A load sensor in a prosthetic shank measures how far two steel beams bend. Each beam's end, with its magnet and circuit board, lies open at the side and needs protection from knocks and fingers. Two per leg, 20 a year.

Heights are from the sensor's underside, widths from its middle, depths inward from its outer face.
- The beam's end reaches the outer face. It is 22 mm wide, from 7.5 to 16 mm high, and must never be touched: it moves by about a tenth of a millimetre.
- Below lies a base plate 4 mm thick. Over 21.2 mm of width its edge is set back 2 mm, with two M2 threads at ±4.5, 2 mm high. Countersunk M6 screws hold the plate down, 7 mm in and 18 mm to each side. Their heads are flush, in countersinks 13.4 mm wide.
- Above, a tube clamp that tilts by 7 degrees comes down to 18.2 mm.
- The board behind starts 2.2 mm in, under the beam.

Nothing may stand out past the outer face but screw heads. The magnet's field must stay undisturbed.

It has to surround a moving beam without touching it, so it is a frame and not a lid. As drawn, it misses one need: the beam's end face stays bare, level with the frame, and a finger or a knock from straight outside still reaches it. Closing the window takes a 1 mm face with 0.5 mm of air before the beam, so 1.5 mm past the outer face, where only screw heads may stand. Nor can the beam be cut back by as much, for the heads of its own M4 screws end 0.5 mm from its end face. No cure lies within the brief, so the lead engineer must choose before the part is made: allow a closed face 1.5 mm past the outer face, or accept a beam's end that can be touched. The closed face is the better choice, as the M2 screws' heads already stand out 2 mm. The window runs from 6 to 16.4 mm high and is 24.4 mm wide. That leaves 1.5 mm below the beam, 1.2 mm at each side and 0.4 mm above.

The frame is 29 mm wide and ends at 18 mm, just under the tilted clamp. Its posts are 5.5 mm deep. Their inner part lies over the M6 countersinks, and their outer 2 to 3.6 mm stand on the base plate, so a knock goes into the plate. The M6 screws go in first, with no head standing proud. Below 12 mm the part between them is only 2 mm deep, which clears the board.

A tab 18 mm wide and 2 mm thick sits in the set-back in the plate's edge and takes the two M2 screws.

Steel would draw the magnet's field, so it is 7075, milled from plate with the inner side first. No end mill can cut a sharp inner corner, so the two where the tab meets the frame have a radius of 1.5 mm, as a 3 mm cutter leaves. The set-back has 1.6 mm of room for it on each side, which leaves 0.1 mm.

The part in FreeCAD (millimetres):

```python
"""Side element. A frame round the beam's end that shields its magnet and board, low enough for the clamp to tilt 7 degrees; its outer face is x = 0."""

import FreeCAD as App
import Part
from FreeCAD import Vector

CLEAR = {1.6: 1.8, 2: 2.4, 2.2: 2.6, 2.5: 2.9, 2.9: 3.3, 3: 3.4, 4: 4.5, 5: 5.5, 6: 6.6}
PLATE_T = 4
BEAM_TOP = 12
BEAM_Y = 11
ENDS_TOP = 16
SIDE_T, SIDE_Y, SIDE_TOP, SIDE_FLOOR, TAB_T, TAB_Y, TAB_SCREW_Y = 5.5, 14.5, 18, 2, 2, 9, 4.5
TAB_CORNER = 1.5  # as a 3 mm cutter leaves; the set-back has room for 1.6
X = Vector(1, 0, 0)
SIDES = (-1, 1)


def outline(*nodes):
    """A closed face at x = 0 through rounded right-angled corners (z, y, radius)."""
    points = [Vector(0, y, z) for z, y, _ in nodes]
    bends = []
    for k, (_, _, radius) in enumerate(nodes):
        point = points[k]
        back = (points[k - 1] - point).normalize()
        ahead = (points[(k + 1) % len(points)] - point).normalize()
        centre = point + (back + ahead) * radius
        middle = centre - (back + ahead).normalize() * radius
        bends.append((point + back * radius, middle, point + ahead * radius))
    edges = []
    for bend, following in zip(bends, bends[1:] + bends[:1]):
        edges.append(Part.Arc(*bend).toShape())
        edges.append(Part.LineSegment(bend[2], following[0]).toShape())
    return Part.Face(Part.Wire(edges))


def oblong(z0, z1, y0, y1, radius):
    return outline((z0, y0, radius), (z1, y0, radius), (z1, y1, radius), (z0, y1, radius))


def front(face, x0, x1):
    """Extrudes a face in z and y from x0 to x1."""
    return face.translated(X * x0).extrude(X * (x1 - x0))


window = BEAM_Y + 1.2

# frame and tab in one; the second cut thins the tab
frame = front(outline((SIDE_TOP, -SIDE_Y, 1), (SIDE_TOP, SIDE_Y, 1), (PLATE_T, SIDE_Y, 1), (PLATE_T, TAB_Y, TAB_CORNER), (0.2, TAB_Y, 1),
                      (0.2, -TAB_Y, 1), (PLATE_T, -TAB_Y, TAB_CORNER), (PLATE_T, -SIDE_Y, 1)), -SIDE_T, 0)
frame = frame.cut(front(oblong(PLATE_T + SIDE_FLOOR, ENDS_TOP + 0.4, -window, window, 1.6), -SIDE_T, 0))
frame = frame.cut(Part.makeBox(SIDE_T - TAB_T, 2 * window, BEAM_TOP, Vector(-SIDE_T, -window, 0)))
for s in SIDES:
    frame = frame.cut(Part.makeCylinder(CLEAR[2] / 2, TAB_T, Vector(0, s * TAB_SCREW_Y, PLATE_T / 2), -X))

result = frame.removeSplitter()
Part.show(result)
```
